Three equal lines run from a diesel engine up to its radiator set: two carry hot charge air, one carries coolant. This part is the rigid middle of a line. Sizes are from the centre of the engine stub's end, x toward the radiator.

- Lead to a stub that ends at x 750 mm, 441 mm higher, in the same upright plane. Both stubs are level and 100 mm across.
- Join each stub through a hose 150 mm long with 100 mm bore, which needs 30 mm of straight pipe and 30 mm of stub.
- Pass in front of the fan guard, whose flat face is at x 386 mm and reaches 245 mm up. Then pass over the fan shroud, which begins at x 530 mm and is 366 mm high.
- Hold coolant at 1 bar, or charge air at about 3 bar (an estimate, to be confirmed).
- Stand engine vibration.
- 900 a year, all alike.

The line has to climb 441 mm in the narrow space before the fan guard, then run level over the shroud. One steel tube with two bends of about 85 degrees does this without a welded joint that could leak.

The tube is 100 mm outside like the stubs, so hoses of one bore fit both. It starts at x 90 mm and ends at x 660 mm, which gives each 150 mm hose its 30 mm laps. The rising part passes the guard with about 30 mm to spare, and the upper leg clears the shroud by 25 mm, or 23 mm at its bead.

The bends have a radius of 150 mm. Above about 175 mm they would cut into the 30 mm of straight pipe that the first hose needs; here 53 mm stays straight. At only 1.5 diameters a thin wall tends to fold, so I take 4 mm. Pressure hardly matters: 0.3 x 92 / (2 x 4) = 3.5 MPa.

Charge air also pushes the pipe out of its hoses with 0.3 x 7,854 = 2.4 kN. On plain ends only friction under the clips would resist this, and a hose that slips off blows out hot air. So each end has a smooth bead 2 mm high all round, within its last 6 mm, and the clip sits behind it. The bead is laid on as weld and dressed smooth, since a 4 mm wall is hard to roll so close to its end. The stubs are drawn plain and need the same bead, or the hoses slip off there instead; I ask the designers of the engine and the radiator set for it. The clips' grip still needs a pressure test.

The part in OpenSCAD (millimetres):

```openscad
// Upper pipe. The origin is the centre of its lower end, which lies 90 mm
// from the engine stub's end toward the radiator.

$fn = 192;

FLY_X = 3340;
SHAFT_Z = 1490;
HOT_Z = 974;
CHARGE_END_X = 1450;
PIPE_D = 100;
PIPE_WALL = 4;
PIPE_BEND = 150;
TOP_STUB_Z = 2905;
STUB_X = 5540;
HOSE_L = 150;
HOSE_LAP = 30;
BEAD_H = 2;    // above the tube; keeps the hose on
BEAD_R = 2.5;  // of its section
BEAD_IN = 3;   // from the tube's end to the bead's middle
eps = 0.1;

PIPE_START_X = FLY_X + CHARGE_END_X + HOSE_L - 2 * HOSE_LAP;
PIPE_END_X = STUB_X - HOSE_L + 2 * HOSE_LAP;

function from_start(route) = [for (p = route) p - route[0]];

// Corners of the centre line, as [x, z]
upper_route = [
    [PIPE_START_X, SHAFT_Z + HOT_Z],
    [5070, SHAFT_Z + HOT_Z],
    [5110, TOP_STUB_Z],
    [PIPE_END_X, TOP_STUB_Z]
];

// A rod along a level - rising - level route whose corners have the radius bend.
// Its ends run past the route by extra.
module rod(route, d, bend, extra = 0) {
    rise = route[2] - route[1];
    slope = atan2(rise[1], rise[0]);
    setback = bend * tan(slope / 2);
    steps = ceil($fn * slope / 360);
    low = route[1] + [-setback, bend];   // centre of the lower bend
    high = route[2] + [setback, -bend];  // centre of the upper bend

    // Stations along the centre line: [x, z, slope]
    stations = concat(
        [[route[0][0] - extra, route[0][1], 0]],
        [for (i = [0:steps]) let (a = slope * i / steps)
            [low[0] + bend * sin(a), low[1] - bend * cos(a), a]],
        [for (i = [0:steps]) let (a = slope * (steps - i) / steps)
            [high[0] - bend * sin(a), high[1] + bend * cos(a), a]],
        [[route[3][0] + extra, route[3][1], 0]]
    );
    n = $fn;
    last = len(stations) - 1;

    points = [for (s = stations, j = [0:n - 1])
        let (v = 360 * j / n, y = d / 2 * cos(v), h = d / 2 * sin(v))
        [s[0] - h * sin(s[2]), y, s[1] + h * cos(s[2])]];

    sides = [for (i = [0:last - 1], j = [0:n - 1])
        let (k = (j + 1) % n,
             p = i * n + j, q = i * n + k,
             r = (i + 1) * n + k, s = (i + 1) * n + j)
        each [[p, s, r], [p, r, q]]];

    polyhedron(
        points = points,
        faces = concat(
            [[for (j = [0:n - 1]) j]],
            sides,
            [[for (j = [0:n - 1]) last * n + n - 1 - j]]
        ),
        convexity = 6
    );
}

// A bead round a level end of the tube. at: its middle, as [x, z].
module bead(at, d) {
    translate([at[0], 0, at[1]])
        rotate([0, 90, 0])
            rotate_extrude()
                translate([d / 2 + BEAD_H - BEAD_R, 0])
                    circle(r = BEAD_R, $fn = 48);
}

// A tube along a route whose corners have the radius bend, with a bead at each end.
module pipe(route, d, bend, bore) {
    difference() {
        union() {
            rod(route, d, bend);
            bead(route[0] + [BEAD_IN, 0], d);
            bead(route[3] - [BEAD_IN, 0], d);
        }
        rod(route, bore, bend, eps);
    }
}

route = from_start(upper_route);
d = PIPE_D;
bend = PIPE_BEND;
bore = PIPE_D - 2 * PIPE_WALL;

pipe(route, d, bend, bore);
```
